Rain and sweat must be kept off the live blades between a removable battery and the back unit of a wearable walking aid. The blades rise from a socket of 7.14 × 23.14 mm with 1.6 mm corners, centred in a window of 11.4 × 27.4 mm, and the seal lies on the flat floor between the two. The battery comes down 10° off square to that floor and stops 1.55 mm above it, held by a small latch, so the seal must not push hard; it is squeezed afresh at every battery change. One is used in each product, 5,000 a year.

Soft closed-cell EPDM foam suits a seal that is squeezed lightly and often: it takes up hardly any water and needs little force from the latch. A solid rubber ring would need far more force for the same travel.

I make it 2.2 mm thick. In the 1.55 mm gap it is squeezed by 0.65 mm, about 30 %, which leaves room for tolerances in the battery's seat.

The ring is 2 mm wide all round, 11.2 × 27.2 mm outside and 7.2 × 23.2 mm inside. It drops over the socket and stays 0.1 mm clear of the window's edge. Its underside is self-adhesive and holds it to the floor; left loose, it could stick to the battery and come away with it. A flat ring with straight sides can be die cut from sheet in one stroke, with no mould.

The model, in CadQuery:

```python
"""Contact seal. It lies on the floor round the socket, and the battery squeezes it by 0.65."""

import cadquery as cq

CONNECTOR_W = 6
CONNECTOR_L = 22
SOCKET_WINDOW = (CONNECTOR_W + 1.2, CONNECTOR_L + 1.2)
CONTACT_SEAL_W, CONTACT_SEAL_T = 2, 2.2


def slab(width, height, thickness, radius):
    return (
        cq.Workplane("XY")
        .box(width, height, thickness, centered=(True, True, False))
        .edges("|Z")
        .fillet(radius)
    )


outer = slab(*(size + 2 * CONTACT_SEAL_W for size in SOCKET_WINDOW), CONTACT_SEAL_T, 1.8)
inner = slab(*SOCKET_WINDOW, CONTACT_SEAL_T, 1.6)
seal = outer.cut(inner)

result = seal
```
